In each of an exoskeleton's four joint drives, a belt takes the motor's torque to the input shaft of a 100:1 gear. Design the pulley on that shaft. 240 a year.

Heights are above the motor plate.
- Shaft: 10 mm, ending at 17 mm, with a flat 4.5 mm from the axis between 10 and 17 mm.
- Belt: HTD, 3 mm pitch, 6 mm wide, centred at 5.5 mm.
- The motor's pulley has 40 teeth, and a flange on the plate's side of the belt only. This stage must reduce by 1.2 to 1.25.
- Peak motor torque is 0.91 N m, either way. The shaft turns at up to 3,050 rpm.
- Cover ribs pass over the belt at 12 mm height and leave 13 mm of radius free round the shaft. The cover itself is at 19 mm.
- It must come off for service.

49 teeth on 40 give 1.225. The torque here is 0.91 × 1.225 = 1.1 N m, so the belt pulls only about 48 N, and aluminium is strong enough. The blank is turned from bar and the belt grooves are milled.

The toothed rim is 7 mm wide for the 6 mm belt. It has one flange, on the side away from the plate. The motor's pulley guards the other edge, so the belt can't leave either way. The belt is laid on the motor's pulley first, and this pulley goes in with it. The flange ends 10 mm above the plate, 2 mm under the ribs.

A 20 mm hub carries on to the shaft's end and stays inside the ribs' gap. An M3 set screw through it bears on the flat. The shaft could only slip by lifting the screw at the edge of its tip, about 1.1 mm off centre: 1.1 N m there is 1.0 kN, which 5 mm of thread holds. One screw lets the pulley go for service. The part is tumbled.

The part in build123d (millimetres):

```python
"""Gear pulley. The motor plate's face, from which the brief measures heights, is at z = 68."""

import math
from build123d import *

def polar(r, angle, centre=(0, 0)):
    return centre[0] + r * math.cos(math.radians(angle)), centre[1] + r * math.sin(math.radians(angle))


def bolt_circle(d, count, first=0, centre=(0, 0)):
    return [polar(d / 2, first + k * 360 / count, centre) for k in range(count)]


TEETH_Z = (70, 77)
PULLEY_TOP = 85
SET_SCREW_Z = 81.5
BELT_PITCH = 3
PITCH_LINE = 0.38
MOTOR_TEETH, GEAR_TEETH, GROOVE_W, GROOVE_DEPTH, PULLEY_HUB_D = 40, 49, 1.9, 1.3, 20
INPUT_D = 10


def pulley_r(teeth):
    return teeth * BELT_PITCH / math.tau - PITCH_LINE


def pulley_profile(teeth, bore):
    """Outside and bore. The two pulleys have their flanges on opposite sides of the belt."""
    r, (low, high), hub = pulley_r(teeth), TEETH_Z, PULLEY_HUB_D / 2
    rim = [(r + 2, low - 1), (r + 2, low), (r, low), (r, high), (hub, high)] if teeth == MOTOR_TEETH else [
        (r, low), (r, high), (r + 2, high), (r + 2, high + 1), (hub, high + 1)]
    foot = rim[0][1]
    return [*rim, (hub, PULLEY_TOP - 0.5), (hub - 0.5, PULLEY_TOP)], [(bore / 2 + 0.4, foot), (bore / 2, foot + 0.4), (bore / 2, PULLEY_TOP)]


def tangents(wheels):
    """Start, end and heading of each straight run from wheel to wheel."""
    runs = []
    for a, b in zip(wheels, wheels[1:]):
        heading = math.degrees(math.atan2(b[1] - a[1], b[0] - a[0]) - math.asin(max(-1, min(1, (b[2] - a[2]) / math.dist(a[:2], b[:2])))))
        runs.append((polar(a[2], heading - 90, a), polar(b[2], heading - 90, b), heading))
    return runs


def wrap(before, after, r):
    return (after - before) % 360 if r > 0 else -((before - after) % 360)


def track(wheels, closed=True, inset=0):
    """Lines and arcs along the wheels, moved left by inset."""
    wheels = [(x, y, r - inset) for x, y, r in wheels]
    runs, edges = tangents(wheels + wheels[:1] * closed), []
    for k, (start, end, heading) in enumerate(runs):
        r = wheels[k][2]
        if abs(r) > 1e-6 and (k or closed):
            _, last, before = runs[k - 1]
            edges.append(Edge.make_three_point_arc(last, polar(r, before - 90 + wrap(before, heading, r) / 2, wheels[k]), start))
        if math.dist(start, end) > 1e-5:
            edges.append(Edge.make_line(start, end))
    return edges


def rounds(corners):
    """The wheels that round the corners (x, y, radius) of a polygon."""
    wheels = []
    for k, (x, y, *radius) in enumerate(corners):
        before, after = corners[k - 1], corners[(k + 1) % len(corners)]
        heading = math.degrees(math.atan2(y - before[1], x - before[0]))
        turn = (math.degrees(math.atan2(after[1] - y, after[0] - x)) - heading + 180) % 360 - 180
        r = math.copysign(radius[0] if radius else 0, turn)
        wheel = (*polar(r / math.cos(math.radians(turn / 2)), heading + 90 + turn / 2, (x, y)), r)
        if all(math.dist(wheel, other) > 1e-6 for other in wheels):
            wheels.append(wheel)
    return wheels


def around(wheels, inset=0):
    return Face(Wire(track(wheels, True, inset)))


def outline(corners, inset=0):
    return around(rounds(corners), inset)


def slot(a, b, width):
    return around([(*a, width / 2), (*b, width / 2)])


def discs(points, d):
    return [Face(Wire.make_circle(d / 2, Plane((*point, 0)))) for point in points]


def disc(d, centre=(0, 0)):
    return discs([centre], d)[0]


def pad(sketch, start, end, plane=Plane.XY, mode=Mode.ADD):
    faces = sketch if isinstance(sketch, list) else [sketch]
    return extrude([plane.offset(start) * face for face in faces], amount=end - start, dir=plane.z_dir, mode=mode)


def cut(sketch, start, end, plane=Plane.XY):
    pad(sketch, start, end, plane, Mode.SUBTRACT)


def spin(profile, plane=Plane.XY, mode=Mode.ADD):
    """Revolves corners (r, level, radius) about the plane's normal."""
    revolve(plane * (Plane.XZ * outline(profile)), Axis(plane.origin, plane.z_dir), mode=mode)


ALONG_X = Plane.YZ
teeth = GEAR_TEETH
bore = INPUT_D

outside, inside = pulley_profile(teeth, bore)
root = pulley_r(teeth) - GROOVE_DEPTH + GROOVE_W / 2
with BuildPart() as pulley:
    spin(outside + inside[::-1])
    cut([slot(a, b, GROOVE_W) for a, b in zip(bolt_circle(2 * root, teeth), bolt_circle(2 * root + 2, teeth))], *TEETH_Z)
    cut(disc(3, (0, SET_SCREW_Z)), 0, PULLEY_HUB_D, ALONG_X)

result = pulley.part
```
